This part carries one end of the hot filament in an ionisation vacuum gauge, and feeds it 1.8 A at about 0.55 V. It hangs from a 1 mm feedthrough pin that ends 6 mm below the feedthrough's face. A platinum ribbon, 0.1 x 0.8 x 3.5 mm, is already on the pin's side from 2.5 to 6 mm below the face, and the part is joined to that.

The filament is 0.1 mm wire. Its end leg is 2.3 mm long, lies square to the pin 11 mm below the face, and points at the pin's axis. The leg ends in a bend of 0.5 mm radius, its corner 4.5 mm from that axis, which must stay free. The wire runs near 1,300 C, in vacuum. Each gauge has two, so 4,000 a year.

Right at a 1,300 C filament the material comes first: molybdenum keeps its strength there and welds to the pin through the platinum. It is cut and bent from 0.8 mm wire, which needs no tooling of its own.

One bend does the job. An 8.07 mm leg runs down the platinum and a 3.3 mm arm turns square to it. The filament lies along the arm's underside, which puts it 11 mm below the face. The arm stops 4.26 mm from the pin's axis, just where the filament's own bend begins, so that bend can move as the wire heats.

The bend radius is 1.5 mm at the wire's centre, nearly two diameters, because molybdenum cracks in tight bends. The developed length is 10.7 mm, about 1.1 milliohm cold. At 1.8 A that loses 2 mV of the 0.55 V.

The part in build123d (millimetres):

```python
"""Cathode holder. The origin is the centre of the leg's top end, 2.5 below the feedthrough's face and 0.96 from the pin's axis; +x points away from the pin."""

from build123d import *

SET_DOWN, LAP_START = 0.02, 2.5  # a spot weld sinks in, and keeps away from the glass
CATHODE_D = 0.1
CATHODE_DEPTH = 11
HOLDER_D = 0.8
HOLDER_ARM = 3.3
WIRE_R = 1.5
HOLDER_L = CATHODE_DEPTH - LAP_START - (HOLDER_D + CATHODE_D) / 2 + SET_DOWN


def bent_wire(d, radius, *corners):
    with BuildPart() as wire:
        with BuildLine():
            FilletPolyline(*corners, radius=radius)
        with BuildSketch(Plane(corners[0], z_dir=Vector(corners[1]) - corners[0])):
            Circle(d / 2)
        sweep()
    return wire.part


result = bent_wire(HOLDER_D, WIRE_R, (0, 0, 0), (0, 0, -HOLDER_L), (HOLDER_ARM, 0, -HOLDER_L))
```
